- Tops the rotor of a drone motor: it carries the magnet ring's torque to the propeller and lets cooling air in.
- Datum: the motor's mounting face, z up.
- Shaft: 5.52 mm across up to z = 31.8, with a 7.4 mm collar whose top is at 25.25. The cap must sit on it without play for life.
- Magnet ring: outside 37.1 mm, top face at z = 26, bore 35 mm down to 23.8. It is to be centred and bonded.
- The fixed coils below reach up to z = 25.9, between radii 9 and 14 mm.
- A plastic propeller hub, 17 mm across, rests at z = 32.9 under a nut and must not slip.
- Torque 0.62 N m peak, 12,900 rpm, lift 40 N.
- Outdoors, next to hot coils.
- Annual need: 48,000.

Everything here must run true to the shaft, so the cap is turned, then milled and anodised. The bore is 5.5 mm for a 0.02 mm press. In a 12 mm hub that gives about 180 MPa of hoop stress, and some 260 MPa combined, just inside the alloy's yield. Since the stress lasts for life, I choose 6061-T6, which does not crack under it.

The web lies from z = 27 to 30 and clears the coils by 1.1 mm. Five spokes, 3.4 mm wide, leave the rest open for air. They carry the torque but not the lift, which passes from the propeller through its nut to the shaft: 0.62 N m puts about 8 N on each spoke's end, under 20 MPa at its root.

A 34.96 mm spigot, 2 mm long, centres the ring with a thin glue gap. On the 12 mm propeller seat, twelve radial grooves 0.3 mm deep bite into the plastic hub.

CAD program (CadQuery, mm):

```python
"""Bell cap."""

import math
import cadquery as cq

BELL_D = 37.1
BELL_TOP = 30
SEAT_D = 12
SEAT_Z = 32.9
STATOR_HIGH = 15
STATOR_Z = 8.5
STATOR_TOP = STATOR_Z + STATOR_HIGH
GLUE = 0.02
RING_BORE = 35
RING_TOP = 26
CAP_SPIGOT_Z, CAP_RECESS, CAP_WEB_Z, CAP_HUB, CAP_BORE = 24, 33.2, 27, 12, 5.5
SPOKES, SPOKE_WIDE, WINDOW_IN, WINDOW_OUT, WINDOW_R, WINDOW_BEVEL = 5, 3.4, 7.5, 16.4, 1.3, 0.6
SERRATIONS, SERRATION_DEEP, SERRATION_FROM = 12, 0.3, 3.8
PRELOAD_ROOM = 0.75
COLLAR_Z = STATOR_TOP + PRELOAD_ROOM
COLLAR_TOP = COLLAR_Z + 1
LEAD_IN, ROOT_R, BELL_CHAMFER, CAP_RECESS_R = 0.3, 0.4, 0.5, 0.5


def bell_windows():
    """The openings between the spokes, the first spoke on x."""
    return (
        cq.Workplane("XY", origin=(0, 0, CAP_SPIGOT_Z))
        .circle(WINDOW_OUT)
        .circle(WINDOW_IN)
        .extrude(SEAT_Z)
        .polarArray((WINDOW_IN + WINDOW_OUT) / 2, 0, 360, SPOKES)
        .rect(WINDOW_OUT, SPOKE_WIDE)
        .cutThruAll()
        .edges("|Z")
        .fillet(WINDOW_R)
    )


def on_window_rim(edge):
    """Whether an edge bounds a window in the bell's top face."""
    at = edge.Center()
    return abs(at.z - BELL_TOP) < 0.01 and math.hypot(at.x, at.y) > 1


out, spigot, recess, hub, seat, bore, c = BELL_D / 2, RING_BORE / 2 - GLUE, CAP_RECESS / 2, CAP_HUB / 2, SEAT_D / 2, CAP_BORE / 2, LEAD_IN
deep = SERRATION_DEEP

cap = (
    cq.Workplane("XZ")
    .moveTo(bore + c, COLLAR_TOP)
    .lineTo(hub, COLLAR_TOP)
    .lineTo(hub, CAP_WEB_Z - CAP_RECESS_R)
    .tangentArcPoint((CAP_RECESS_R, CAP_RECESS_R))
    .lineTo(recess - CAP_RECESS_R, CAP_WEB_Z)
    .tangentArcPoint((CAP_RECESS_R, -CAP_RECESS_R))
    .lineTo(recess, CAP_SPIGOT_Z)
    .lineTo(spigot - c, CAP_SPIGOT_Z)
    .lineTo(spigot, CAP_SPIGOT_Z + c)
    .lineTo(spigot, RING_TOP)
    .lineTo(out, RING_TOP)
    .lineTo(out, BELL_TOP - BELL_CHAMFER)
    .lineTo(out - BELL_CHAMFER, BELL_TOP)
    .lineTo(seat + ROOT_R, BELL_TOP)
    .tangentArcPoint((-ROOT_R, ROOT_R))
    .lineTo(seat, SEAT_Z)
    .lineTo(bore, SEAT_Z)
    .lineTo(bore, COLLAR_TOP + c)
    .close()
    .revolve(360, (0, 0, 0), (0, 1, 0))
    .cut(bell_windows())
)
cap = cap.edges().filter(on_window_rim).chamfer(WINDOW_BEVEL)

# serrations bite into the propeller's hub and carry the torque
vee = (
    cq.Workplane("YZ", origin=(SERRATION_FROM, 0, 0))
    .polyline([(0, SEAT_Z - deep), (deep, SEAT_Z), (-deep, SEAT_Z)])
    .close()
    .extrude(seat)
)
cone = cq.Workplane(obj=cq.Solid.makeCone(0, deep, deep, cq.Vector(SERRATION_FROM, 0, SEAT_Z - deep)))
for k in range(SERRATIONS):
    angle = 360 / SERRATIONS * k
    cap = cap.cut(vee.rotate((0, 0, 0), (0, 0, 1), angle))
    cap = cap.cut(cone.rotate((0, 0, 0), (0, 0, 1), angle))

result = cap
```
